Both ends of a drive belt are fastened under a carriage plate, each to a sliding anchor, and this fixed part between them is what the anchors are pulled toward. Heights count from the plate's underside. The plate has a slot 65.4 mm wide with its roof at 8.2 mm, and in that roof two 8.02 mm dowel holes, 34 mm apart across the belt, with an M5 screw coming down midway and reaching 4.7 mm below the roof. The anchors begin 27 mm to each side of the middle and need 6 mm of travel; each is drawn by two M4 screws, 52 mm apart, at 2.5 mm. The belt's loose ends, 15 mm wide, lie along the centre with their backs at 2.8 mm. The beam passes 9 mm below the underside. Each belt end pulls with up to 1,500 N, and their difference, 390 N at peak, goes into the plate. 400 a year.

The anchors' travel fixes the length: 54 mm less 6 mm at each end leaves 42 mm. At 64 mm wide the block enters the slot freely, and it stands 11.7 mm high, which keeps it 5.5 mm above the beam.

A groove 18 mm wide along the underside lets the belt's ends pass with 0.4 mm over their backs. It leaves exactly 5 mm of metal for the M5 thread, and each M4 thread carries 750 N, so I mill the block from C45 steel and not aluminium. The M4 threads are 17 mm deep, so the screws can still advance as the belt is tightened.

The M5 screw only holds the block up against the roof. Thrust passes through two 8 mm dowels, pressed 0.03 mm tight into reamed holes here and sliding into the plate. They stand outside the groove with 4 mm of wall.

The model, in FreeCAD:

```python
"""Tension block. One screw draws it up against the T-slot's roof, and two dowels pass the belt's thrust to the plate."""

from math import pi
import FreeCAD as App
import Part
from FreeCAD import Vector

PITCH = {3: 0.5, 4: 0.7, 5: 0.8, 6: 1.0}
LEAD_IN = 0.5
BELT_PITCH = 5
BELT_BACK = 1.5
BELT_CORD = 0.57
TEETH = 30
BOX_H = 80
PLATE_Z = 62
DOWEL_D = 8
DOWEL_SPACING = 34
DOWEL_PRESS = 0.03
TEE_T = 4
TEE_LEDGE = 4
TEE_DROP = 3.5
TEE_PLAY = 0.2
NOTCH_W = 18
TENSION_SPACING = 52
TENSION_Z = 2.5
BLOCK_W = 64
BLOCK_L = 42
BLOCK_THREAD = 17
BLOCK_NOTCH_PLAY = 0.6
CLAMP_SQUEEZE = 0.2
AXIS_Z = BOX_H / 2
FEED_PER_TURN = BELT_PITCH * TEETH
PULLEY_R = FEED_PER_TURN / (2 * pi) - BELT_CORD
TEE_TOP = TEE_LEDGE + TEE_T
TEE_ROOF = TEE_TOP + TEE_PLAY
CLAMP_TOP = AXIS_Z + PULLEY_R - PLATE_Z  # the belt's land, above the plate's underside
NOTCH_TOP = CLAMP_TOP + BELT_BACK - CLAMP_SQUEEZE
DOWN = Vector(0, 0, -1)


def box_on_base(w, l, h, z):
    return Part.makeBox(w, l, h, Vector(-w / 2, -l / 2, z))


def bore_with_lead_in(d, depth, top):
    bore = Part.makeCylinder(d / 2, depth, top, DOWN)
    return bore.fuse(Part.makeCone(d / 2 + LEAD_IN, d / 2, LEAD_IN, top, DOWN))


part = box_on_base(BLOCK_W, BLOCK_L, TEE_DROP + TEE_ROOF, -TEE_DROP)
part = part.cut(box_on_base(NOTCH_W, BLOCK_L, TEE_DROP + NOTCH_TOP + BLOCK_NOTCH_PLAY, -TEE_DROP))

part = part.cut(Part.makeCylinder(5 / 2, TEE_DROP + TEE_ROOF, Vector(0, 0, TEE_ROOF), DOWN))
for x in (-DOWEL_SPACING / 2, DOWEL_SPACING / 2):
    part = part.cut(bore_with_lead_in(DOWEL_D - DOWEL_PRESS, TEE_DROP + TEE_ROOF, Vector(x, 0, TEE_ROOF)))

for side in (-1, 1):
    inward = Vector(0, -side, 0)
    for x in (-TENSION_SPACING / 2, TENSION_SPACING / 2):
        end = Vector(x, side * BLOCK_L / 2, TENSION_Z)
        part = part.cut(Part.makeCylinder((4 - PITCH[4]) / 2, BLOCK_L / 2, end, inward))
        part = part.cut(Part.makeCylinder(4 / 2, BLOCK_THREAD, end, inward))

result = part
Part.show(result)
```
